A hanging dog stops the slewing frame of a pool robot a little past half a turn either way. This part carries the dog under the deck.

Datum: the dog's pivot axis, level, pointing at the slew axis.
- The deck's underside, 304 plate, is 42 mm above it.
- The pivot pin is 20 mm, with 56.3 mm between its head and its end washer.
- The dog is 20 mm thick, with a hub of 22 mm radius. It swings 40° to each side; its tail hangs below.
- At each end of the swing a horn of the dog must meet a flat stop 25 mm above the axis, 39 mm to one side.

With the slew drive stalled, the horn presses upward with 15 kN and the pin takes 11 kN. Pool water, two pieces a year.

The piece has to hold a pin at both ends, leave the dog free below and sideways, and give its horns a flat roof. A block 110 × 65 × 56 mm, sawn from 304 bar, does this with one milled slot. It welds to the deck, which is the same steel.

The slot is 21 mm wide, so the dog has 0.5 mm a side. It is open below and at both ends for the swing. Its roof lies 25 mm above the pin, which sets the stopping angle. The 17 mm of steel left above it bears directly against the deck. The block runs 55 mm to each side, past the horns' contact at 39 mm.

The cheeks are 17.5 mm thick: 11,000 / (2 × 17.5 × 20) = 16 MPa under the pin. The bore is reamed after welding, so that heat can't pull the two holes out of line.

The part in build123d (millimetres):

```python
"""Slew stop clevis. The pivot axis lies along Z, and Y points up to the deck."""

from build123d import *

STOP_DROP = 42
STOP_ROOF = 25
STOP_W = 56
STOP_PIN = 20
DOG_T = 20
DOWN = (Align.CENTER, Align.CENTER, Align.MAX)
CUT = Mode.SUBTRACT
CENTRE = [(0, 0)]


def block(x0, x1, y0, y1, z0, z1, mode=Mode.ADD):
    with Locations(((x0 + x1) / 2, (y0 + y1) / 2, (z0 + z1) / 2)):
        Box(abs(x1 - x0), abs(y1 - y0), abs(z1 - z0), mode=mode)


def on_face(side, level, points):
    """Places on the face that looks toward side, Z out of it. Points: the two other coordinates, in the order x, y, z."""
    k, out = "XYZ".index(side[1]), [0, 0, 0]
    out[k] = 1 if side[0] == "+" else -1
    return [Plane((*p[:k], level, *p[k:]), x_dir=(0, 1, 0) if k == 0 else (1, 0, 0), z_dir=out).location for p in points]


def drill(side, level, points, d, depth):
    with Locations(*on_face(side, level, points)):
        Cylinder(d / 2, depth, align=DOWN, mode=CUT)


with BuildPart() as clevis:
    block(-55, 55, -23, STOP_DROP, -STOP_W / 2, STOP_W / 2)
    block(-55, 55, -23, STOP_ROOF, -DOG_T / 2 - 0.5, DOG_T / 2 + 0.5, CUT)
    drill("+Z", STOP_W / 2, CENTRE, STOP_PIN, STOP_W)

result = clevis.part
```
